A water unit stands on four levelling feet inside a welded tube frame. Each foot needs something to stand on in the corner where two rails meet at right angles.

Take the corner of the rails' inner faces as datum. The foot is a disc 80 mm across. Its centre lies 37 or 57 mm from the first rail and 42 or 82 mm from the second, depending on the corner; one part should suit all four. The seat must lie flush with the rails' tops, and the rails are 40 mm high.

The full unit weighs 75 kg, so allow 200 N a foot. The place is wet and is hosed down. We build 20 machines a year with four seats each: 80 parts.

The farthest foot sets the outline. Its disc ends 57 + 40 = 97 mm from the first rail and 82 + 40 = 122 mm from the second. A plate of 100 × 130 mm covers that. The nearest disc reaches 40 − 37 = 3 mm past the plate's edge onto the first rail, and ends only 42 − 40 = 2 mm short of the second. Both welds must therefore be ground flush on top, or the foot rocks on the bead. With that, one part fits all four corners.

It is laser-cut from 5 mm 304 and welded to the rails along two edges; the other two stay free. If only the weld on the 130 mm edge carried the foot, the moment would be 200 N × 57 mm = 11.4 N m on a modulus of 130 × 5² / 6 = 542 mm³, or 21 MPa. The plate needs no rib or fold, and a flat one drains and wipes clean. The foot only rests on it, so there is no hole. Corners have a 2 mm radius.

CAD program (build123d, mm):

```python
"""Seat plate, drawn about its middle with its underside on z = 0. x runs square to the first rail and y to the second; the rails' corner is at one of the plate's corners."""

from types import SimpleNamespace as Size
from build123d import *

SEAT_PLATE = Size(x=100, y=130, t=5, at=(970, 1510))
ADD = Mode.ADD
CUT = Mode.SUBTRACT
CENTRE = [(0, 0)]


def rod(d, z0, z1, plane=Plane.XY, at=CENTRE, mode=ADD, bore=0):
    with BuildSketch(plane.offset(z0)) as circles:
        with Locations(*at):
            Circle(d / 2)
            if bore:
                Circle(bore / 2, mode=CUT)
    extrude(circles.sketch, z1 - z0, plane.z_dir, mode=mode)


def block(w, h, z0, z1, plane=Plane.XY, at=CENTRE, mode=ADD, r=0):
    with BuildSketch(plane.offset(z0)) as outline:
        with Locations(*at):
            RectangleRounded(w, h, r) if r else Rectangle(w, h)
    extrude(outline.sketch, z1 - z0, plane.z_dir, mode=mode)


def pierce(holes, t, plane=Plane.XY):
    for size, at in holes:
        if isinstance(size, tuple):
            block(*size, 0, t, plane, at, CUT, r=min(min(size) / 2 - 0.5, 6))
        else:
            rod(size, 0, t, plane, at, CUT)


w = SEAT_PLATE.x
h = SEAT_PLATE.y
t = SEAT_PLATE.t
holes = ()
r = 2

with BuildPart() as flat:
    block(w, h, 0, t, r=r)
    pierce(holes, t)

result = flat.part
```
